Two small castors carry the front of a robotic lawn mower. Design their tyre.

- The axle runs 48 mm above the ground. The fork's sides stand 31 mm from the wheel's middle, and a tab near the top of one side comes within 28 mm.
- The wheel's hub comes in two plastic halves that enter the tyre from left and right. Their seat has a radius of 36 mm in the middle and 36.4 mm at 20.5 mm to either side. There a flange begins, 38.5 mm in radius and 2.5 mm thick.
- Load is normally about 30 N, and up to 70 N if one castor carries the whole front.
- The wheel swivels on the spot and must not cut into soft turf.
- It should stay on the hub for good, in sun, rain and fertiliser.
- Annual quantity: 5,000.

Soft turf asks for a wide, rounded tyre. This one is 48.7 mm wide across its rounded shoulders, which leaves 6.6 mm to each side of the fork and 3.6 mm to its tab, and 96 mm in diameter, as the axle's height demands. Only the middle 7 mm or so is level. From there the tread falls to about 45 mm radius at the rounded shoulders, so no sharp edge digs in when the castor swivels.

It is solid EPDM, moulded in one piece. At up to 70 N a hollow section isn't needed, and 12 mm of rubber in the middle already softens the ride.

The bore follows the hub's slight taper from the middle outwards. At 20.5 mm to either side it steps out to 39 mm radius and makes room for the hub's flanges, with 0.5 mm around them. Once both halves are in, the rubber is trapped between the flanges. Glue on the seat keeps it from creeping round.

The model, in build123d:

```python
"""Castor tyre. z runs along the axle; the origin is the wheel's middle."""

import math
from build123d import *

WALL = 3  # main wall of the mouldings
INSIDE_R = WALL / 2
CASTOR_R = 48


def bends(corners, inset=0):
    """Start, middle and end of each corner's arc, with the outline moved in by inset."""
    points = [Vector(c[0], c[1]) for c in corners]
    hand = math.copysign(1, sum(a.cross(b).Z for a, b in zip(points, points[1:] + points[:1])))
    arcs = []
    for k, corner in enumerate(corners):
        a, b = (points[k] - points[k - 1]).normalized(), (points[(k + 1) % len(points)] - points[k]).normalized()
        turn = math.atan2(a.cross(b).Z, a.dot(b))
        tip = points[k] + Vector(-a.Y - b.Y, a.X + b.X) * (hand * inset / (1 + math.cos(turn)))
        if len(corner) < 3 or not corner[2]:
            arcs.append((tip, None, tip))
            continue
        r = max(corner[2] - math.copysign(1, turn * hand) * inset, 0.5)
        leg = r * math.tan(abs(turn) / 2)
        arcs.append((tip - a * leg, tip + (b - a).normalized() * (r / math.cos(turn / 2) - r), tip + b * leg))
    return arcs


def outline(corners, inset=0, plane=Plane.XY):
    """A sketch through corners (x, y) or (x, y, radius)."""
    arcs, edges = bends(corners, inset), []
    for (start, middle, end), following in zip(arcs, arcs[1:] + arcs[:1]):
        if middle is not None:
            edges.append(Edge.make_three_point_arc(start, middle, end))
        edges.append(Edge.make_line(end, following[0]))
    return plane * Face(Wire(edges))


def section(profile, inset=0):
    """Half section (radius, height) of a round piece."""
    return outline(profile, inset, Plane.XZ)


CASTOR_HALF = 25
CASTOR_TYRE = [(36, 0), (36.4, 20.5, INSIDE_R), (39, 20.5), (39, CASTOR_HALF - 1), (44.5, CASTOR_HALF, 4), (CASTOR_R, 9, 50), (CASTOR_R, -9, 50), (44.5, -CASTOR_HALF, 4), (39, 1 - CASTOR_HALF), (39, -20.5), (36.4, -20.5, INSIDE_R)]
profile = CASTOR_TYRE

with BuildPart() as piece:
    revolve(section(profile), Axis.Z)

result = piece.part
```
